- Rear half of a 34 cc two-stroke's crankcase. It holds one main bearing and seals the crank chamber.
- Datum: crank axis; z rearward from the joint face, y up.
- Crank webs: 56 mm diameter, out to z 13.5.
- Bearing 6201 (32 x 10), front face at z 15.1; behind it a 12 x 22 x 7 shaft seal.
- Front half: four M5 screws from the front at x ±33, y ±19; two 4 mm dowels at x ±34.5, y 0, entering 5 mm.
- Cylinder foot at y 34.5, on a 0.5 mm gasket: M5 screws at x ±23, z 25. Its transfer channel opens at z 14 to 24, within 13 mm either side of centre. The 38 mm piston's skirt comes down to y 28.
- Starter housing on a face at z 36: M5 screws at x ±46, y -28 and 9.
- Engine cover: M5 screw at x -20, y 56, seat at z 44.9.
- Bearing load 1.7 kN at each firing; hot, oily petrol mist.
- 40,000 a year.

The part needs accurate seats in a shape full of pockets, so it is die-cast in A380, then faced, bored and tapped.

The chamber is about 59 mm wide and narrows with its draft, which leaves at least 1.1 mm round the webs. The bearing seat is bored to 31.98 mm for a press fit, and the seal's 22 mm bore follows on the same axis. A boss, 39 mm wide at its rear end and wider toward the front with its draft, leaves at least 3.8 mm of wall round the bearing. Pockets from the rear remove the thick metal beside it, and a 3 mm rib remains below.

A pocket behind the deck leads the charge from the chamber to the cylinder's transfer channel. The joint face is flat, for liquid gasket.

The 3 mm rear plate carries the starter. Bosses on its front side lengthen the threaded holes to 11 mm. A raised boss on an upward tongue takes the cover's screw. Cast walls have about 1 degree of draft.

The model, in FreeCAD:

```python
"""Rear crankcase."""

from math import atan2, degrees, radians, tan
import FreeCAD as App
import Part
from FreeCAD import Vector

deck = 34
chamber_z = 15
end_float = 0.2
bearing_seat = 31.98
plate_z = 33
plate_top = 36
relief_z = 18
bearing_z = chamber_z + 10 + end_float / 2
case_screws = [(x, y) for x in (-33, 33) for y in (-19, 19)]
case_dowels = [(-34.5, 0), (34.5, 0)]
cylinder_screws = [(x, y) for x in (-25, 25) for y in (-23, 23)]
rear_screw = (-20, 56)
rear_seat = 44.9
starter_screws = [(x, y) for x in (-46, 46) for y in (-28, 9)]
PITCH = {4: 0.7, 5: 0.8, 6: 1, 8: 1.25, 10: 1.5}
X, Z = Vector(1, 0, 0), Vector(0, 0, 1)


def put(solid, at):
    return Part.makeCompound([solid.translated(Vector(*point)) for point in at])


def put_outward(solid, at):
    """A copy at each point, with its x axis pointing away from the crankshaft."""
    return Part.makeCompound(
        [solid.rotated(Vector(), Z, degrees(atan2(y, x))).translated(Vector(x, y, 0)) for x, y in at]
    )


def outline(w, h, r, z):
    """The wire of a rounded rectangle at height z."""
    x, y = w / 2 - r, h / 2 - r
    corners = [(x, y, 0), (-x, y, 90), (-x, -y, 180), (x, -y, 270)]
    arcs = [Part.makeCircle(r, Vector(cx, cy, z), Z, a, a + 90) for cx, cy, a in corners]
    edges = []
    for arc, following in zip(arcs, arcs[1:] + arcs[:1]):
        edges += [arc, Part.makeLine(arc.Vertexes[-1].Point, following.Vertexes[0].Point)]
    return Part.Wire(edges)


def pad(w, h, r, z0, z1, draft, at=((0, 0),)):
    """A rounded rectangle from z0 to z1, narrowing by the draft."""
    inset = abs(z1 - z0) * tan(radians(draft))
    near = outline(w, h, r, z0)
    far = outline(w - 2 * inset, h - 2 * inset, r - inset, z1)
    return put(Part.makeLoft([near, far], True, True), at)


def block(w, h, z0, z1, draft, at=((0, 0),)):
    """A sharp-cornered rectangle from z0 to z1, narrowing by the draft."""
    depth = abs(z1 - z0)
    inset = depth * tan(radians(draft))
    x, y = w / 2, h / 2
    wedge = Part.makeWedge(-x, 0, -y, inset - y, inset - x, x, depth, y, y - inset, x - inset)
    wedge = wedge.rotated(Vector(), X, 90 if z1 > z0 else -90)
    return put(wedge.translated(Vector(0, 0, z0)), at)


def post(d, z0, z1, draft=0, at=((0, 0),), turn=0):
    """A round boss of diameter d at z0, narrowing by the draft. The turn moves its seam."""
    h, base, way = abs(z1 - z0), Vector(0, 0, z0), Vector(0, 0, 1 if z1 > z0 else -1)
    if draft:
        solid = Part.makeCone(d / 2, d / 2 - h * tan(radians(draft)), h, base, way)
    else:
        solid = Part.makeCylinder(d / 2, h, base, way)
    return put(solid.rotated(Vector(), Z, turn), at)


def tapped(d, depth):
    """A blind thread going up from the origin, with the tap drill's run-on and point."""
    r, end = (d - PITCH[d]) / 2, 2 * PITCH[d]
    profile = [(0, 0), (d / 2, 0), (d / 2, depth), (r, depth), (r, depth + end), (0, depth + end + 0.6 * r), (0, 0)]
    face = Part.Face(Part.makePolygon([Vector(x, 0, z) for x, z in profile]))
    return face.revolve(Vector(), Z, 360)


def relief_pocket():
    top = plate_top + 0.5
    depth = top - relief_z
    inset = depth * tan(radians(1.5))
    shoulders = block(52, 26, top, relief_z, 1.5, [(0, 13)])
    channel = block(32 + 2 * inset, 32 + 2 * inset, relief_z, top, 1.5, [(0, 16)])
    rib = block(3 + 2 * inset, 40 + 2 * inset, relief_z, top, 1.5, [(0, -20)])
    return (
        post(60, top, relief_z, 1.5, turn=90)
        .fuse(shoulders)
        .cut(post(39, top, relief_z, -1.5, turn=90))
        .cut(channel)
        .cut(rib)
    )


def crankcase_core(body, machined):
    """What both halves share, from the joint face outward. The crankcase is sealed with liquid gasket"""
    stock = 0 if machined else 0.4
    lug = pad(16, 11.5, 5.7, plate_z, -stock, 1, [(-2.25, 0)])
    body = (
        body.fuse(post(68, plate_z, -stock, 1))
        .fuse(pad(60, 21, 1.5, plate_z, -stock, 1, [(0, deck - 9.5)]))
        .fuse(put_outward(lug, case_screws))
        .fuse(put_outward(post(10, plate_z, -stock, 1), case_dowels))
        .cut(post(59.4, -1, chamber_z, 2, turn=90))
        .cut(pad(41, 20, 1, -1, 14, 1.5, [(0, 34)]))
        .cut(pad(4.4, 5.5, 2, -1, 13, 1.5, [(-25.2, 28.5), (25.2, 28.5)]))
        .cut(pad(27, 23, 2, 13, 24.5, 1.5, [(0, 32.8)]))  # feeds the transfer channel
        .cut(relief_pocket())
        .cut(pad(27, 22, 2, plate_top + 0.5, 29, 2, [(0, 18)]).cut(post(29, plate_top + 0.5, 29, -2)))
    )
    if machined:
        deck_screws = [(x, deck, z) for z, x in cylinder_screws if z > 0]
        return (
            body.cut(Part.makeBox(66, 6, 33, Vector(-33, deck, -1)))
            .cut(post(bearing_seat, chamber_z - 1, bearing_z))  # seat of a 6201 with C3 play, N7
            .cut(post(22, bearing_z, plate_top))  # seat of a 12 x 22 x 7 lip seal
            .cut(put(tapped(5, 11).rotated(Vector(), X, 90), deck_screws))
            .cut(post(4, 0, 6, at=case_dowels))
        )
    return body.cut(post(31.5, chamber_z - 1, bearing_z - 0.3, 1)).cut(post(21.5, bearing_z - 1, plate_top, 1))


machined = True

p = (
    pad(106, 76, 7, plate_z, plate_top, 1)
    .fuse(post(11, plate_z, 25, 1, starter_screws))
    .fuse(pad(18, 34, 8, plate_z, plate_top, 1, [(rear_screw[0], rear_screw[1] - 9)]))
    .fuse(post(12, plate_z, rear_seat, 1, [rear_screw]))
)
p = crankcase_core(p, machined)
if machined:
    p = (
        p.cut(post(5, plate_z, rear_seat, at=[rear_screw]))
        .cut(post(5, 25, plate_top, at=starter_screws))
        .cut(put(tapped(5, 11), case_screws))
    )
else:
    p = (
        p.cut(post(4, rear_seat, plate_z, 1, [rear_screw]))
        .cut(post(4, plate_top, 25, 1, starter_screws))
        .cut(post(3.8, -1, 11, 1, case_screws))
    )
p = p.cut(post(6.5, plate_top, 17, 2, case_screws))

result = p.removeSplitter()
Part.show(result)
```
